The guard panels of our lift towers have a gap down the middle of their wire mesh, and this part closes it. Take the panel's lower edge as datum. Four horizontal rails, each 20 mm high, have their middles at 10, 570, 1,770 and 2,330 mm; the panel ends at 2,340 mm. The mesh lies on the rails' outer face. Its upright wires are 1.5 mm thick and are missing over a clear width of 79 mm, centred on the panel. The cross wires run on over the gap, 1.5 mm out from the rails. No opening wider than 10 mm may remain, because fingers must not reach the moving lift. There is no load beyond a person leaning on the panel. Indoors, dry. We need 140 a year.

The gap is 79 mm wide and 10 mm may stay open on each side, so the cover must be at least 59 mm wide. Flat stock of 60 mm leaves 9.5 mm each side.

It is 1.5 mm thick, like the upright wires it replaces. The cross wires then lie flat on it and can be tacked to it; anything thicker would push them outward.

I run it the panel's full height, 2,340 mm, so that it reaches all four rails and is welded to each. Mild steel S235 welds to the rails and takes the same paint. The only operation is a square saw cut at each end: no holes, no folds.

The model, in build123d:

```python
"""Short panel strip."""

import math
from build123d import *

STANDING = (Align.CENTER, Align.CENTER, Align.MIN)
TOWER_W = 1650
POST = (160, 160, 4)
SHORT_H = 2400
FRONT_SPAN = TOWER_W - 2 * POST[0]
PANEL_TUBE, PANEL_STRIP = (20, 20, 1.5), (60, 1.5)
PANEL_GAP = 10
PANEL_INSET = 40


def bar(w, h, wall=0):
    """A flat bar, or a hollow section to EN 10219."""
    with BuildSketch() as section:
        if wall:
            RectangleRounded(w, h, 2 * wall)
            RectangleRounded(w - 2 * wall, h - 2 * wall, wall, mode=Mode.SUBTRACT)
        else:
            Rectangle(w, h)
    return section.sketch


def drill(d, depth, way, spots):
    """Holes in the piece being built, from each spot along way."""
    with Locations(*[Plane(spot, z_dir=way).location for spot in spots]):
        Cylinder(d / 2, depth, align=STANDING, mode=Mode.SUBTRACT)


def sawn(section, length, *holes, mitres=(0, 0)):
    """A length of stock along z. Each of holes is (diameter, depth, way, spots)."""
    over = section.bounding_box().size.X if any(mitres) else 0
    with BuildPart() as piece:
        extrude(Pos(0, 0, -over) * section, length + 2 * over)
        if over:
            for z, mitre, keep in zip((0, length), mitres, (Keep.TOP, Keep.BOTTOM)):
                split(bisect_by=Plane((0, 0, z), z_dir=(-math.tan(math.radians(mitre)), 0, 1)), keep=keep)
        for hole in holes:
            drill(*hole)
    return piece.part


def panel_size(span, height):
    return span - 2 * PANEL_GAP, height - 2 * PANEL_INSET + PANEL_TUBE[0]


result = sawn(bar(*PANEL_STRIP), panel_size(FRONT_SPAN, SHORT_H)[1])
```
